A small round camera housing is open at one end so that its module can be put in. This part closes it for good.

- Housing rim: 22 mm outside, 19.3 mm inside. The bore narrows inward by about 2° a side.
- The module's board ends 2.2 mm inside the rim.
- The joint must centre itself and show no step.
- The housing swings on a motorised axis along its length and on two more that cross it 14 mm inside the rim. Those two carry the end's weight on a lever, so every gram there counts.
- Dry outdoor air, 0 to 40 °C; finger pressure.
- 100,000 a year, matched in colour to a light grey painted housing.

Finger pressure is the only load, so a 1 mm disc in PC-ABS is enough and weighs less than a metal lid. It is injection moulded in grey and needs no paint.

The disc is 22 mm across and meets the housing's rim flush. A 0.6 mm radius breaks its outer edge.

A ring on the inside centres it. The ring is about 0.6 mm thick and 1.2 mm deep, which stops 1 mm short of the board. It measures 19.24 mm at the disc and 19.1 mm at its end, so it follows the narrowing bore with 0.04 to 0.07 mm of play a side and starts without force. Glue on the ring holds the cap, so there are no screws or clips to add mass.

The mould parts at the rim and is gated there, which keeps the gate off the end face. Its scar lies at the joint, so it is trimmed flush to leave no step.

The ring is thin to keep the end face smooth. A root of 1.12 mm, thicker than the 1 mm disc it meets, sinks as it cools and shows as a faint circle on the face. The ring's inside therefore measures 18 mm at the disc and 18.1 mm at its end, which leaves it 0.62 and 0.5 mm thick.

CAD program (CadQuery, mm):

```python
"""Camera end cap, turned about z. The housing's rim is at z = 0; the disc lies above it and the ring reaches down into the bore."""

import cadquery as cq

CAMERA_R = 11

cap = (
    cq.Workplane("XZ")
    .polyline([(0, 1), (CAMERA_R - 0.1, 1), (CAMERA_R, 0), (CAMERA_R - 1.38, 0), (CAMERA_R - 1.45, -1.2), (CAMERA_R - 1.95, -1.2), (CAMERA_R - 2, 0), (0, 0)])  # the ring's root is thin, so that the disc's face doesn't sink
    .close()
    .revolve(360, (0, 0), (0, 1))
    .faces(">Z")
    .edges("%CIRCLE")
    .fillet(0.6)
)

result = cap
```
